This wall closes the nose of a combat robot and takes head-on rams: 1000 N at its middle. Datum: wall centre, x across, y up.

Side plates stand at x = ±82.5. Their M4 screws enter the wall's ends at y = ±7, 6.35 mm from the inner face, and reach 10 mm in. Two rails, 12.7 thick, butt on the inner face at x = ±76.15, with M5 threads at y = ±16. Cap heads there must not stand proud outside.

A wedge's hinge lug is held on the outer face by two M5 screws from inside, at (0, ±8). A drill housing stands 4.8 mm behind, so those heads must be flush. Rails and wall share one height, y = ±26.95. Below it the floor's edge, 4.8 thick, ends in the plane of the inner face and can take load. The wedge's ribs turn about an axis 38.2 mm ahead of that plane, and their round ends come within 28.7 mm of it. Swung right up, the ribs stop against the wall's top edge. We need one a year.

Threads in the ends and a heavy blow both call for thickness, so this is 12.7 mm polycarbonate, routed. An M4 thread then has over 4 mm of plastic on each side.

Between the rails the ram makes 1000 x 152.3 / 4 = 38 N m. Even if the two lug counterbores went right through, the section left would see 43 MPa, under the yield of about 60.

To relieve it, a foot 32 mm wide reaches 4.8 mm down and butts on the floor's edge. Its inner corners have a 3 mm radius, since a sharp notch there would start a crack.

The rail screws' heads sink 6.7 mm from outside and leave 6 mm under them. The lug screws' heads sink 3.2 mm from inside, clear of the drill. That costs one turning over on the router.

The model, in build123d:

```python
"""Front wall. z = 0 is its inner face, and +z points outward."""

from build123d import *

THICK = 12.7
THIN = 4.8
PITCH = {3: 0.5, 4: 0.7, 5: 0.8, 6: 1.0}
CLEAR = {3: 3.4, 4: 4.5, 5: 5.5}
BUTTON_BORE = {3: 6.5, 4: 8.5, 5: 10.5}  # heads sit on flat seats: a cone would craze the polycarbonate
BOX_W = 165
SIDE_H = 63.5
BOX_H = SIDE_H - 2 * THIN
RAIL_Y = BOX_W / 2 - THICK  # inner face of a rail
WALL_SCREW_Z = {-1: 16, 1: 9}  # front and rear
CHEEK_SCREW_Z = {-1: 7, 1: 19}  # front and rear
WALL_SCREW_BORE = 9
WALL_SCREW_SEAT = 6
CHEEK_SEAT = 10
WALL_FOOT_W = 32  # the front wall's foot butts against the floor's edge under the lug, and takes a ram
LUG_SCREWS, LUG_SEAT = [(0, j * 8) for j in (-1, 1)], 9.5  # their heads are sunk in the wall
BOTTOM = (Align.CENTER, Align.CENTER, Align.MIN)


def thread_depths(d, engaged):
    """How deep a blind hole is tapped and drilled for a screw that enters so far."""
    return round(engaged + 1.6 * PITCH[d], 1), round(engaged + 3.4 * PITCH[d], 1)


def blind_thread(d, engaged):
    tapped, drilled = thread_depths(d, engaged)
    Hole(d / 2, tapped)
    Hole((d - PITCH[d]) / 2, drilled)


def counterbored(d, depth):
    CounterBoreHole(CLEAR[d] / 2, BUTTON_BORE[d] / 2, depth)


def entering(at, outward):
    return Location(Plane(at, z_dir=outward))


WALL_THREADS = {end: [((i * BOX_W / 2, j * CHEEK_SCREW_Z[end], THICK / 2), (i, 0, 0), 4, 20 - CHEEK_SEAT) for i in (-1, 1) for j in (-1, 1)] for end in (-1, 1)}


def edge_threads(holes):
    for at, outward, d, engaged in holes:
        with Locations(entering(at, outward)):
            blind_thread(d, engaged)


def wall_screws(end):
    return [(i * (RAIL_Y + THICK / 2), j * WALL_SCREW_Z[end]) for i in (-1, 1) for j in (-1, 1)]


def end_wall(end):
    with BuildPart() as wall:
        Box(BOX_W, BOX_H, THICK, align=BOTTOM)
        with Locations(*[(x, y, THICK) for x, y in wall_screws(end)]):
            CounterBoreHole(CLEAR[5] / 2, WALL_SCREW_BORE / 2, THICK - WALL_SCREW_SEAT)
        edge_threads(WALL_THREADS[end])
    return wall.part


with BuildPart() as wall:
    add(end_wall(-1))
    with BuildSketch():
        with Locations((0, -BOX_H / 2)):
            RectangleRounded(WALL_FOOT_W, 2 * THIN, 1.5)
    extrude(amount=THICK)
    fillet([e for e in wall.edges().filter_by(Axis.Z) if abs(e.center().Y + BOX_H / 2) < 0.01 and abs(e.center().X) < WALL_FOOT_W], 3)
    with Locations(*[entering((x, y, 0), (0, 0, -1)) for x, y in LUG_SCREWS]):
        counterbored(5, THICK - LUG_SEAT)

result = wall.part
```
